Two 4 mm steel claws lift an ingredient box and tip it into a wok. They need tying together, and a box reader has to sit between them, facing the box.

Datum: the tipping shaft's axis, midway between the claws; x toward the box, z up. The claws' inner faces are 40 mm apart. Between z 18 and 123 each claw is an upright strip from x −12 to 12. The reader is a disc, Ø72 and 15 mm thick, centred at z 60. Its flat back lies at x 12 and has two M4 threads 28 mm apart, across the claws. The drive peaks at 13 N·m, and one claw may take it all. Food splashes and daily wiping. One per station, so 300 a year.

The reader is wider than the gap between the claws, so the web's front face lies flush with their edges at x 12. The disc then seats on web and claws together, without a step for food to collect behind.

The web is a plain 4 mm 304 plate, the same thickness as the claws, so the welds heat both sides evenly. It is 40 mm wide, filling the gap, and 98 mm high, from z 22 to 120. That backs the disc over its full height and gives a long weld on each side.

If one claw took the full 13 N·m and the web alone passed half of it across, the twist would cause 3 × 6,500 / (98 × 4²) = 12 MPa.

Two 4.5 mm holes let the reader's screws in from behind. Laser-cutting is the only forming step; there are no bends or threads.

The model, in build123d:

```python
"""Tipper web."""

import math
from build123d import *

CHEEK_Y = 20
CHEEK_T = 4
READER_Z = 60
CLEAR = {3: 3.4, 4: 4.5, 5: 5.5, 6: 6.6, 8: 9, 10: 11}
SIDE = Plane.YZ
CUT, ALL = Mode.SUBTRACT, (-2000, 2000)


def pair(a, about=(0, 0)):
    return shifted([(-a / 2, 0), (a / 2, 0)], about)


def shifted(spots, by):
    return [(u + by[0], v + by[1]) for u, v in spots]


def span(middle, size):
    return middle - size / 2, middle + size / 2


def outline(points):
    """A sketch through corners (u, v), or (u, v, radius) where they are rounded."""
    ends, edges = [], []
    for k, point in enumerate(points):
        p, before, after = (Vector(q[0], q[1]) for q in (point, points[k - 1], points[(k + 1) % len(points)]))
        if len(point) < 3 or not point[2]:
            ends.append((p, p))
            continue
        a, b = (before - p).normalized(), (after - p).normalized()
        half = math.acos(a.dot(b)) / 2
        reach = point[2] / math.tan(half)
        ends.append((p + a * reach, p + b * reach))
        edges.append(Edge.make_three_point_arc(ends[-1][0], p + (a + b).normalized() * (point[2] / math.sin(half) - point[2]), ends[-1][1]))
    edges += [Edge.make_line(ends[k - 1][1], ends[k][0]) for k in range(len(ends)) if (ends[k - 1][1] - ends[k][0]).length > 1e-6]
    return Face(Wire.combine(edges)[0])


def rectangle(u, v, r=0):
    return outline([(u[0], v[0], r), (u[1], v[0], r), (u[1], v[1], r), (u[0], v[1], r)])


def prism(plane, sketch, limits, mode=Mode.ADD):
    extrude(plane.offset(min(limits)) * sketch, abs(limits[1] - limits[0]), dir=plane.z_dir, mode=mode)


def rods(plane, spots, d, limits, mode=Mode.ADD):
    with Locations(*[plane.location * Pos(u, v, sum(limits) / 2) for u, v in spots]):
        Cylinder(d / 2, abs(limits[1] - limits[0]), mode=mode)


def holes(plane, spots, d, limits=ALL):
    rods(plane, spots, d, limits, CUT)


with BuildPart() as web:
    prism(SIDE, rectangle(span(0, 2 * CHEEK_Y), (22, 120), 1), (12 - CHEEK_T, 12))
    holes(SIDE, pair(28, (0, READER_Z)), CLEAR[4])

result = web.part
```
